Ten a year: an adjuster that takes the slack out of a small roller chain in a walking robot.

Datum: a 4.5 mm hole in an 8 mm side plate; z runs inward from the plate's inner face.
- The chain's width over the pins is z = 6 to 14. When new, its outer edge runs 5 mm from the hole's axis. Wear must be taken up by pushing it in by as much as 12 mm.
- The straight run is held 75 mm to one side of the hole and 58 mm to the other. Peak pull is 221 N.
- A chain cover, z = 15.4 to 17.4, has a 37 mm round hole on the same axis. No finger may get through it.
- Beyond the cover there is free room up to z = 23. The battery lies past that, and comes out through the window named below.

The fitter reaches the inner side with a spanner through a window, and the plate's outer side with a hex key. The chain is oiled and runs both ways.

An eccentric gives the travel with one piece and no slide. A 22 mm round body sits 6 mm off the screw's axis: its near side is 11 - 6 = 5 mm from the axis, just touching a new chain, and half a turn pushes in 12 mm.

Acetal lets the chain slide quietly. It is turned in two settings, then the flats are milled.

The body fills z = 0 to 15.4, wider than the chain. A 35 mm flange, 2 mm thick, then shuts the cover's hole to a 1 mm gap. Above it a 24 mm head with 19 mm flats takes the spanner and ends at z = 22. A common 19 mm spanner is thicker than the 5.6 mm between cover and z = 23, so the battery comes out first.

The clamping screw comes from outside the plate into a brass M4 insert at the head end, so tightening draws the insert in.

The chain tries hardest to turn the shoe near a third of a turn, pushed in 9 mm: 221 x (9/75 + 9/58) = 61 N, on a 5.2 mm lever, is 0.32 N m. When the chain runs the same way, its rub adds to this: with a friction of 0.2, for scant oil, 0.2 x 61 = 12 N on a 14 mm lever is 0.17 N m, so about 0.5 N m in all. Whether the clamp holds that is to be tested.

CAD program (CadQuery, mm):

```python
"""Chain shoe."""

import cadquery as cq

M4_CLEAR = 4.5
INSERT_D, INSERT_L = 5, 6  # heat-set brass insert M4, drawn at the size of its hole: its knurl is 5.5 across and melts 0.25 a side into the acetal
LEAD_IN = 0.4
ANGLE_T = 2
TOWER_W = 100
SIDE_T = 8  # faced to size
SIDE_OUT = TOWER_W / 2 - ANGLE_T
SIDE_IN = SIDE_OUT - SIDE_T
SHOE_D = 22
SHOE_L = 22
SHOE_OFFSET = 6
SHOE_HEAD_D, SHOE_AF = 24, 19  # a spanner turns it through the front window; its screw is driven from outside the right side plate
SHOE_FLANGE_D = SHOE_D + 2 * SHOE_OFFSET + 1  # it shuts the shoe's hole in the guard
GUARD_Y = 22.6
GUARD_WALL = 2
GUARD_H = SIDE_IN - GUARD_Y

SHOE_BODY_L = GUARD_H - GUARD_WALL

head = (
    cq.Workplane("XY", origin=(0, 0, GUARD_H))
    .circle(SHOE_HEAD_D / 2)
    .extrude(SHOE_L - GUARD_H)
    .faces(">Z")
    .edges()
    .chamfer(LEAD_IN)
    .intersect(
        cq.Workplane("XY", origin=(0, 0, GUARD_H)).box(
            SHOE_FLANGE_D, SHOE_AF, SHOE_L, centered=(True, True, False)
        )
    )
)
flange = (
    cq.Workplane("XY", origin=(0, 0, SHOE_BODY_L))
    .circle(SHOE_FLANGE_D / 2)
    .extrude(GUARD_WALL)
)
body = (
    cq.Workplane("XY", origin=(-SHOE_OFFSET, 0, 0))
    .circle(SHOE_D / 2)
    .extrude(SHOE_BODY_L)
    .faces("<Z")
    .edges()
    .chamfer(LEAD_IN)
)

shoe = (
    head.union(flange)
    .union(body)
    .faces(">Z")
    .workplane(origin=(0, 0, SHOE_L))  # the insert lies at the far end, so that the screw draws it in
    .cboreHole(M4_CLEAR, INSERT_D, INSERT_L + 1)
)

result = shoe
```
